Below a small robot's right elbow we need one piece that houses the elbow's drive and ends in a simple hand. The hand pushes or balances 20 g and need not grip; its tip should lie 50 to 65 mm below the elbow axis, which is the datum and runs fore and aft. The upper arm's fork has its cheeks 9 mm ahead and 19.2 mm behind the middle, and its bridge 13.3 mm above the axis. A 3.92 mm journal enters 2.3 mm from the front cheek; for repair, a 1.8 mm screwdriver put in under the drive must lever its pin out. The drive is 23 x 11.5 mm, 14.5 mm deep below its 32 mm ears, which seat 8.5 mm behind the middle and are held by two 2 mm tapping screws, 27.8 mm apart. Its output points to the rear, 6 mm from the upper end, where the lead and a 7.8 x 2.5 mm plug leave. The elbow bends 60 degrees inward and 30 outward. The drive runs warm. Yearly quantity: 200.

The load is light: piece, drive and payload come to some 43 g, and even all at the tip they need 0.043 x 9.81 x 0.057 = 0.024 N m. Shape and printing therefore decide more than strength.

It is one ABS print, to stand the drive's warmth. The sleeve is 14.5 mm wide, 32 mm long and 17 mm deep, with its front face 8.5 mm ahead of the middle, so it has 0.5 mm to the cheek. Its rounded upper corners sweep 11.4 mm and pass the bridge with 1.9 mm.

The hand is a paddle that curves inward, 14.7 mm thick, with its tip 56.6 mm below the axis and edges rounded to 2.5 mm. Its front is flush with the sleeve's. The piece is printed on that common face, with the drive's pocket open upward. The 2.2 mm floor has a reamed 4 mm hole for the journal, with a 2 mm slot beside it for the screwdriver, and a window at the upper end passes the plug.

The model, in build123d:

```python
"""Forearm right."""

import functools
from build123d import *

SERVO_L, SERVO_W = 23, 11.5
SERVO_AXIS = 6  # output from the lead's end of the case
SERVO_DOWN = 14.5
EARS_L = 32
EAR_PITCH = 27.8
CORE_D = 1.1
SERVO_MID = SERVO_AXIS - SERVO_L / 2
EAR_HOLES = [(SERVO_MID + s * EAR_PITCH / 2, 0) for s in (1, -1)]
HORN_T = 1.5
HORN_TOP = 12.2
FIT = 0.15  # a side, where a part is pushed into a print
FLOOR_PLAY = 0.3  # under a servo, so that its ears seat first
LEAD_IN = 0.4
SCREW_PILOT = 1.6
EAR_PILOT_DEPTH = 4.8
SLEEVE_T, SLEEVE_DEPTH = 14.5, 17
EARS_AT = SLEEVE_DEPTH / 2
PLUG_WAY_L, PLUG_WAY_W, LEAD_WAY = 11, 4.4, 2.3  # window that a servo's plug is threaded through, tilted where it lies in a side wall
GROOVE_W, GROOVE_DEPTH, BOSS_DEPTH = 3 * CORE_D + 0.6, CORE_D + 0.3, 5.3
JOG = 0.5
JOG_DEPTH = 10
PRY_W, PRY_DEPTH, PRY_SLOT, PRY_TURN = 2, 1.2, 5.5, 55
CHEEK = 4
HORN_FACE = HORN_TOP - HORN_T  # from the ears to the face that the horn is let into
PIN_HOLE = 4
PIN_CHAMFER = 0.3
ARM_CORNER = 3.5
ARM_EDGE = 2
HAND_BACK = [(5, -18), (9, -30), (8.7, -37), (6.3, -45), (1.8, -52.8), (-3.8, -56.6), (-8.2, -54.6), (-9.3, -49), (-8.3, -42), (-8.3, -36), (-9.3, -28), (-5.2, -18)]
HAND_T, HAND_EDGE = 14.7, 2.5
FRAME_T = 16
LOW = (Align.CENTER, Align.CENTER, Align.MIN)
HIGH = (Align.CENTER, Align.CENTER, Align.MAX)
Y = Vector(0, 1, 0)
Z = Vector(0, 0, 1)


def ears(centre, out, along):
    """The plane of a servo's ears, from its sleeve's middle: z along the output, x toward the lead or along the horn."""
    return Plane(Vector(centre) + out * EARS_AT, x_dir=along, z_dir=out)


def rims(part, axis, *levels):
    """The edges that lie flat at these levels along the axis."""
    return [e for level in levels for e in part.edges() if all(abs((e @ t).dot(axis) - level) < 1e-4 for t in (0, 0.5, 1))]


@functools.cache
def sleeve(corner, edge):
    """The outside of a servo's sleeve, rounded at its corners and round its closed face."""
    with BuildPart() as body:
        with BuildSketch():
            with Locations((SERVO_MID, 0)):
                RectangleRounded(EARS_L, SLEEVE_T, corner)
        extrude(amount=-SLEEVE_DEPTH)
        fillet(rims(body, Z, -SLEEVE_DEPTH), edge)
    return body.part


@functools.cache
def servo_pocket(window=0, pin=True):
    """Room for a servo, its ear screws, its lead and the idler pin's journal. The lead leaves by the end (window 0) or by the side at +y or -y."""
    length, width, depth = SERVO_L + 2 * FIT, SERVO_W + 2 * FIT, SERVO_DOWN + FLOOR_PLAY
    with BuildPart() as room:
        with BuildSketch():
            with Locations((SERVO_MID, 0)):
                Rectangle(length, width)
        extrude(amount=-depth)
        with BuildSketch(Plane.XY.offset(-LEAD_IN)):
            with Locations((SERVO_MID - JOG / 2, 0)):
                Rectangle(length + JOG, width)
        extrude(amount=LEAD_IN, taper=-30)
        with BuildSketch(Plane.XZ):  # the far wall stands back, down to its ramp
            far = SERVO_MID - length / 2
            Polygon((0, 0), (far - JOG, 0), (far - JOG, -JOG_DEPTH), (far, -JOG_DEPTH - 2 * JOG), (0, -JOG_DEPTH - 2 * JOG), align=None)
        extrude(amount=width / 2, both=True)
        with BuildSketch(Plane.XZ):  # groove that the lead slides down, in line with its outlet; it deepens under the boss
            boss, foot = SERVO_AXIS - JOG + CORE_D + 0.1, SERVO_AXIS + GROOVE_DEPTH
            Polygon((0, 0), (0, -depth), (foot, -depth), (foot, boss - foot - BOSS_DEPTH), (boss, -BOSS_DEPTH), (boss, 0), align=None)
        extrude(amount=GROOVE_W / 2, both=True)
        with Locations((SERVO_MID - JOG / 2, 0, 0)):  # the ears' way in
            Box(EARS_L + JOG + 2 * FIT, width, HORN_FACE + CHEEK, align=LOW)
        with Locations(*EAR_HOLES):
            Cylinder(SCREW_PILOT / 2, EAR_PILOT_DEPTH, align=HIGH)
        with Locations((SERVO_AXIS, 0, -depth)):
            if window:
                Box(2 * LEAD_WAY, GROOVE_W, PLUG_WAY_W, align=LOW)
                with Locations((LEAD_WAY - PLUG_WAY_L / 2, window * FRAME_T / 4, 0)):
                    Box(PLUG_WAY_L, FRAME_T / 2, PLUG_WAY_W, align=LOW)
            else:
                Box(10, width, PLUG_WAY_W, align=LOW)
        if pin:
            with Locations((0, 0, -SLEEVE_DEPTH)):
                Cylinder(PIN_HOLE / 2, SLEEVE_DEPTH - SERVO_DOWN, align=LOW)
                Cone(PIN_HOLE / 2 + PIN_CHAMFER, PIN_HOLE / 2, PIN_CHAMFER, align=LOW)
            with Locations(Location((0, 0, -depth), window * PRY_TURN)):
                for reach, deep in ((2 * SERVO_AXIS, PRY_DEPTH), (PRY_SLOT, SLEEVE_DEPTH - depth)):
                    Box(reach, PRY_W, deep, align=(Align.MIN, Align.CENTER, Align.MAX))
    return room.part


ARM_SERVO = ears((0, 0, 0), Y, Z)


@functools.cache
def make_forearm_left():
    with BuildPart() as part:
        with BuildSketch(Plane.XZ.offset(EARS_AT)):  # the hand, a paddle that curves inward
            with BuildLine():
                Spline(*HAND_BACK)
                Line(HAND_BACK[-1], HAND_BACK[0])
            make_face()
        extrude(amount=HAND_T, dir=Y)
        fillet([e for e in rims(part, Y, -EARS_AT, HAND_T - EARS_AT) if e.geom_type != GeomType.LINE], HAND_EDGE)
        with Locations(ARM_SERVO):
            add(sleeve(ARM_CORNER, ARM_EDGE))
            add(servo_pocket(), mode=Mode.SUBTRACT)
    return part.part


left = make_forearm_left()

with BuildPart() as right:
    add(mirror(left, about=Plane.YZ, mode=Mode.PRIVATE))

result = right.part
```
